To find the zero of a robot's base axis, a sprung pin on the turning column drops into a small hardened notch that stands still. This part holds the notch.

Datum is the top centre of a fixed steel post, 38.1 mm square. The robot's vertical axis lies 322 mm from it in x and −32 mm in y.
- The post has M8 threads at (10, 10) and (−10, −10), and 6 mm dowels at (10, −10) and (−10, 10).
- The notch is a 6 mm round pin, upright, at (27, −32). Its seat face is 108 mm above the post.
- At the height of this seat face and below, the turning column with its screw heads reaches out to radius 287 mm. The notch stands on radius 295.

The pin pushes with about 10 N. The notch must return to the same place after the part has been removed. 300 a year, indoors.

Repeatable position matters more here than strength. The part is one piece of 6.35 mm mild steel, laser cut, bent twice and powder coated. There is no weld to pull it out of place.

An upright web stands beside the post. The lower flange lies on the post, with two screw holes and two reamed 6 mm dowel holes, so the part returns to the same spot. The reamed holes and the face that lies on the post are masked before coating: some 0.08 mm of powder would keep the dowels out and settle unevenly under the screws. The upper flange reaches from the web past the notch, whose hole is also reamed to 6 mm.

The notch sits about 70 mm out from the web. With 64 mm of width the flange bends 10 × 70³ / (3 × 210,000 × 1,366) = 0.004 mm under the pin. The web, 102 mm tall between the middles of the flanges, bends more. Under 10 × 73 = 730 N mm it lets the notch sink another 730 × 102 × 73 / (210,000 × 1,366) = 0.019 mm, and leans 730 × 102² / (2 × 210,000 × 1,366) = 0.013 mm sideways. Only the lean shifts the zero, by 0.003°. An error of 0.1 mm at radius 295 would be 0.02°.

The edge toward the column stands on radius 288, which leaves 1 mm to the passing screw heads and 4 mm of steel beside the notch's hole. On the other side the upper flange runs wider than the web.

The part in build123d (millimetres):

```python
"""Gauge bracket, drawn lying on its web: x is the brief's x, y is the brief's up, and z points to the brief's -y.

The origin, on the web's outer face, stands at (-14, 44, 54) from the post's top centre.
"""

import math
from collections import namedtuple
from build123d import *

LEAD_IN = 0.5
STRAP = 6.35
STRAP_BEND = 10
CLEAR = {3: 3.4, 4: 4.5, 5: 5.5, 6: 6.6, 8: 9, 10: 11, 12: 13.5, 14: 15.5, 16: 17.5}
POINT = 0.5 / math.tan(math.radians(59))  # a drill's point, per mm of diameter
NOTCH_D = 6
FOOT_H = 35
Case = namedtuple("Case", "width height depth")
JUNCTION_BOX = Case(284, 288, 150)
GAUGE_R, GAUGE_Z, GAUGE_WEB = 295, 430, (-336, 76)
POST_XY = (-322, 32)
POST_PITCH = 20
HERE, OVER = Location(), Rot(180, 0, 0)


def side(y, x=0.0, z=0.0):
    """The place at y that looks toward -y, with the piece's x and z as its x and y."""
    return Plane((x, y, z), x_dir=(1, 0, 0), z_dir=(0, -1, 0)).location


def outline(corners):
    """A face from corners (a, b); (a, b, radius) is rounded."""
    face = Face(Wire.make_polygon([c[:2] for c in corners]))
    for corner in corners:
        if len(corner) > 2 and corner[2]:
            face = face.fillet_2d(corner[2], [min(face.vertices(), key=lambda v: (Vector(v) - Vector(*corner[:2])).length)])
    return face if face.normal_at().Z > 0 else -face


def spun(corners, at=HERE, degrees=360):
    """The solid that the outline (radius, height) gives about the z of a place."""
    return at * Solid.revolve(Plane.XZ.location * outline(corners), degrees, Axis.Z)


def rod(r, low, high, at=HERE, r_high=None):
    return spun([(0, low), (r, low), (r if r_high is None else r_high, high), (0, high)], at)


def prism(corners, low, high, at=HERE):
    return at * Solid.extrude(Pos(0, 0, low) * outline(corners), (0, 0, high - low))


def oblong(width, height, radius, x=0.0, y=0.0):
    return [(x + i * width / 2, y + j * height / 2, radius) for i, j in ((-1, -1), (1, -1), (1, 1), (-1, 1))]


Drilled = namedtuple("Drilled", "at d depth thread tapped pitch reamed", defaults=(0, 0, 0, False))
Spot = namedtuple("Spot", "at d top")  # a counterbore or spot face, from top down to the place
Ring = namedtuple("Ring", "at inner outer top mouth", defaults=(0,))  # milled between two radii; a lead-in at height mouth
Flat = namedtuple("Flat", "at corners top")  # milled inside an outline
Screws = namedtuple("Screws", "places size length grip locked", defaults=(False,))  # places: where the heads bear; grip: from there to the tapped face


def moved(screws, by):
    return screws._replace(places=[by * at for at in screws.places])


def within(frame, screws):
    return moved(screws, frame.inverse())


def clearances(screws, start=0.0, thick=None):
    return [Drilled(at * Pos(0, 0, -start), CLEAR[screws.size], (thick or screws.grip - start) + 0.5) for at in screws.places]


def dowel_holes(places, d, deep):
    return [Drilled(at, d, deep + 1, reamed=True) for at in places]


def cutter(cut):
    if isinstance(cut, Drilled):
        mouth = [(cut.thread / 2, -cut.tapped), (cut.thread / 2, 2)] if cut.thread else [(cut.d / 2, 2)]
        core = [(cut.d / 2, -cut.depth)] * (cut.depth > cut.tapped) + [(cut.d / 2, -cut.tapped)] * bool(cut.thread)
        return spun([(0, 2), (0, -cut.depth - POINT * cut.d), *core, *mouth], cut.at)
    if isinstance(cut, Spot):
        return rod(cut.d / 2, 0, cut.top, cut.at)
    if isinstance(cut, Flat):
        return prism(cut.corners, 0, cut.top, cut.at)
    wall = [(cut.outer, cut.mouth - LEAD_IN), (cut.outer + 2 * LEAD_IN, cut.mouth + LEAD_IN), (cut.outer, cut.mouth + LEAD_IN)] if cut.mouth else []
    return spun([(cut.inner, 0), (cut.outer, 0), *wall, (cut.outer, cut.top), (cut.inner, cut.top)], cut.at)


def machined(blank, cuts, cores=()):
    with BuildPart() as piece:
        add(blank)
        for core in cores:
            add(core, mode=Mode.SUBTRACT)
        for kind in (Flat, Ring, Spot, Drilled):
            if tools := [cutter(cut) for cut in cuts if isinstance(cut, kind)]:
                add(tools, mode=Mode.SUBTRACT)
    return piece.part


Sheet = namedtuple("Sheet", "t base flanges cuts")  # the underside of the base is z = 0
Flange = namedtuple("Flange", "turn out span wall")  # it stands at x = out, turned about z; wall: corners (y, z)


def bend_radius(t):
    return STRAP_BEND if t == STRAP else t


BOX_FLOOR = FOOT_H - 2
POST_AT, POST_L = Pos(*POST_XY, BOX_FLOOR), JUNCTION_BOX.height + 1
POST_ENDS = (POST_AT * OVER, POST_AT * Pos(0, 0, POST_L))
POST_SCREWS, GAUGE_SCREWS = (Screws([end * Pos(way * POST_PITCH / 2, way * POST_PITCH / 2, grip) for way in (1, -1)], 8, length, grip, True) for end, grip, length in zip(POST_ENDS, (20, STRAP), (35, 20)))
POST_DOWELS, GAUGE_DOWELS = ([end * Pos(way * POST_PITCH / 2, -way * POST_PITCH / 2) for way in (1, -1)] for end in POST_ENDS)
GAUGE_AT = side(GAUGE_WEB[1], GAUGE_WEB[0], (BOX_FLOOR + POST_L + GAUGE_Z) / 2)  # the web of the bracket
A1_NOTCH = Pos(-GAUGE_R, 0, GAUGE_Z)


def gauge_bracket():
    """Carries the A1 notch under the column's rim."""
    half, root = (GAUGE_Z - BOX_FLOOR - POST_L) / 2, STRAP + STRAP_BEND
    flanges = [Flange(270, half, (-16, 48), [(-16, root), (48, root), (48, 64, 4), (-16, 64, 4)]), Flange(90, half, (-48, 16), [(-48, root), (16, root), (64, 40), (64, 124, 4), (-40, 124, 4), (-48, 90)])]
    reamed = dowel_holes([GAUGE_AT.inverse() * at for at in (A1_NOTCH, *(pin * Pos(0, 0, STRAP) for pin in GAUGE_DOWELS))], NOTCH_D, STRAP)
    return Sheet(STRAP, oblong(64, 2 * (half - root), 0, 16), flanges, [*clearances(within(GAUGE_AT, GAUGE_SCREWS)), *reamed])


sheet = gauge_bracket()

t, r = sheet.t, bend_radius(sheet.t)
with BuildPart() as piece:
    add(prism(sheet.base, 0, t))
    for flange in sheet.flanges:
        turn, root = Rot(0, 0, flange.turn), flange.out - r - t
        add(spun([(r, flange.span[0]), (r + t, flange.span[0]), (r + t, flange.span[1]), (r, flange.span[1])], turn * Plane((root, 0, r + t), x_dir=(1, 0, 0), z_dir=(0, 1, 0)).location, 90))
        add(prism(flange.wall, flange.out - t, flange.out, turn * Plane.YZ.location))

result = machined(piece.part, sheet.cuts)
```
